Design the fixed stub axle on which one road roller of a tracked sprayer turns. From the outer face of its 8 mm carrier plate, which has a reamed 20 mm hole, a seal for a 35 mm shaft lies at 3.5 to 10.5 mm, two 6205 bearings (25 mm bore) fill 14 to 44 mm with a 25 × 1.2 circlip after them, and a cap closes the roller at 52 mm. An M12 × 25 flange bolt comes through the plate from behind, tightened to 40 kN. The roller brings 2,100 N upward at 18.5 mm from the plate and, in turns, 1,300 N outward at a radius of 75 mm. It works in mud and water; 4,000 a year.

Both loads tip the axle the same way: 2,100 N × 18.5 mm + 1,300 N × 75 mm = 136 N m at the plate. The bolt's 40 kN presses a 35 mm shoulder against the plate, and this joint starts to open only near 230 N m.

Every step has one job, so the piece is turned from C45 bar:

- A pilot of 19.97 mm centres it in the reamed hole. It is 6 mm long, less than the plate's thickness, so the bolt pulls the shoulder tight and not the pilot's end.
- The 35 mm land, 14 mm long, carries the seal and stops the inner bearing. A 1.5 mm chamfer leads the seal's lip on.
- The 25 mm seat ends in the circlip's groove, 23.9 × 1.3 mm, and the tip at 48.5 mm stays behind the cap.

The M12 thread enters from the pilot's end. Where the seat begins, the hollow section sees 107 N m / 1,450 mm³ = 74 MPa, low for C45. Zinc plating keeps rust off the pilot, the shoulder and the land's first 3 mm. But zinc on unhardened C45, about 200 HB, soon wears under a lip that runs in mud, and 8 µm of it adds 16 µm to the bearing seat, whose j6 band is only 13 µm wide. So the land is induction hardened to 55 HRC and ground to Ra 0.2 to 0.8 µm without a lead. Then the thread and all that lies more than 3 mm outside the plate are masked for the plating; there the seal keeps the wet out. Straight after plating the axle is baked at 190 °C, or hydrogen from the bath could crack the hard steel under the zinc.

CAD program (build123d, mm):

```python
"""Spindle. A roller's stub axle: pilot, seal land, bearing seat and circlip groove."""

from build123d import *

BREAK = 0.5  # lead-in on turned edges
BEARING = (25, 52, 15)  # 6205-2RS; its seats of 25 j6, on axles that stand still, are drawn at their nominal size
SHAFT_GROOVE = (23.9, 1.3)
SEAL_D = 35  # the land is induction hardened to 55 HRC and ground to Ra 0.2 to 0.8 without a lead
BEARING_START = 14
SPINDLE_PILOT, SPINDLE_END, SPINDLE_TAP = (20, 6), 48.5, 27  # zinc plated up to z = 3, then baked at 190 C; the thread and all beyond are masked


def outline(points, inset=0, corner=0):
    """A polygon, moved in by inset, with round corners."""
    area = sum(a[0] * b[1] - a[1] * b[0] for a, b in zip(points, points[1:] + points[:1]))
    with BuildSketch() as flat:
        Polygon(*(points if area > 0 else points[::-1]), align=None)
        if inset:
            offset(amount=-inset, kind=Kind.INTERSECTION, mode=Mode.REPLACE)
        if corner:
            fillet(flat.vertices(), corner)
    return flat.sketch


def turned(profile):
    """A solid of revolution about z from its half section (r, z)."""
    with BuildPart() as part:
        revolve(Plane.XZ * outline(profile), Axis.Z)
    return part.part


def broken(r, z, dr, dz, by=BREAK):
    """A chamfered corner at (r, z) as two points, first the one on the end face; dr and dz point into the metal."""
    return [(r + dr * by, z), (r, z + dz * by)]


BEARING_END = BEARING_START + 2 * BEARING[2]

pilot, seat, land, deep = SPINDLE_PILOT[0] / 2 - 0.015, BEARING[0] / 2, SEAL_D / 2, SPINDLE_PILOT[1]

result = turned([(6, -deep), *broken(pilot, -deep, -1, 1), (pilot, 0), *broken(land, 0, -1, 1), *broken(land, BEARING_START, -1, -1, 1.5)[::-1], (seat, BEARING_START),
               (seat, BEARING_END), (SHAFT_GROOVE[0] / 2, BEARING_END), (SHAFT_GROOVE[0] / 2, BEARING_END + SHAFT_GROOVE[1]), (seat, BEARING_END + SHAFT_GROOVE[1]),
               *broken(seat, SPINDLE_END, -1, -1)[::-1], (0, SPINDLE_END), (0, SPINDLE_TAP + 1), (5.1, SPINDLE_TAP - 2), (5.1, SPINDLE_TAP - deep), (6, SPINDLE_TAP - deep)])
```
